A lifted carrier is guided by two scissor crosses, one at its front and one at its back. This piece joins the front arm of one pair to the rear arm, so that both fold by the same angle and the carrier can't tilt across.

The arms' facing sides are 512 mm apart. Each carries a steel flange 10 mm thick, 130 × 120 mm, with four M12 screws at 90 × 80 mm; the screw heads, 18 mm across, need to be reached from inside. The piece runs between the two flanges, centred on them.

With the load off centre, it is twisted by about 820 N m. Every 0.1° of twist tilts the carrier by roughly 0.4°, and its whole tilt may be 1.5°. It will be painted, closed at both ends. Six a year.

Stiffness in torsion decides the section, so it has to be a closed tube. An 80 × 50 × 6 mm rectangular tube encloses about 3,225 mm² at mid-wall. Under 820 N m it carries 820,000 / (2 × 3,225 × 6) = 21 MPa and twists 0.26° over its length, for about 1.0° of tilt at the carrier. The same section slit open would be nearly 70 times softer.

The length is 512 less two flanges of 10 mm: 492 mm, sawn square for welding.

The tube also stays inside the screw pattern. With its 80 mm side along the 90 mm spacing and 50 mm along the 80 mm one, the heads lie beyond its 80 mm wide faces, 6 mm clear.

S355 tube is sawn from stock, with no machining but one 6 mm hole in the middle of a wide face. It lets hot air out while the second end is welded shut.

The part in build123d (millimetres):

```python
"""Outer tie."""

from build123d import *

X, Y, Z = Vector(1, 0, 0), Vector(0, 1, 0), Vector(0, 0, 1)
SIDES = (-1, 1)
ARM_T = 20
ARM_OFFSET = 16  # each arm and its guide lie this far inside or outside their beam's middle
TIE_TUBE = (80, 50, 6, 9)
TIE_FLANGE = (130, 120, 10)
TUBE = 130
WIDTH = 630
BEAM_Y = (WIDTH - TUBE) / 2
INNER_Y, OUTER_Y = BEAM_Y - ARM_OFFSET, BEAM_Y + ARM_OFFSET
INNER_TIE_L, OUTER_TIE_L = (2 * y - ARM_T - 2 * TIE_FLANGE[2] for y in (INNER_Y, OUTER_Y))
VENT_D = 6


def at(place, way=Z, x_dir=None):
    """A location whose z points along way."""
    way = Vector(way)
    x_dir = x_dir or (Y if abs(way.X) > 0.9 else X)
    return Plane(origin=place, x_dir=x_dir - way * way.dot(x_dir), z_dir=way).location


def rod(place, way, d, long, mode=Mode.ADD):
    with Locations(at(place, way)):
        Cylinder(d / 2, long, align=(Align.CENTER, Align.CENTER, Align.MIN), mode=mode)


def drill(place, way, d, deep):
    rod(place, way, d, deep, Mode.SUBTRACT)


def vent(section, x=0):
    return [((x, 0, -section[1] / 2), -Z, VENT_D)]


section = TIE_TUBE
long = OUTER_TIE_L
mitred = False
wall_holes = vent(TIE_TUBE)

w, h, wall, corner = section
with BuildPart() as piece:
    with BuildSketch(Plane.YZ):
        RectangleRounded(w, h, corner)
        RectangleRounded(w - 2 * wall, h - 2 * wall, corner - wall, mode=Mode.SUBTRACT)
    extrude(amount=long / 2, both=True)
    for s in SIDES if mitred else ():
        split(bisect_by=Plane(origin=(s * long / 2, -w / 2, 0), z_dir=(-s, -1, 0)))
    for place, way, d in wall_holes:
        drill(place, -way, d, wall)

result = piece.part
```
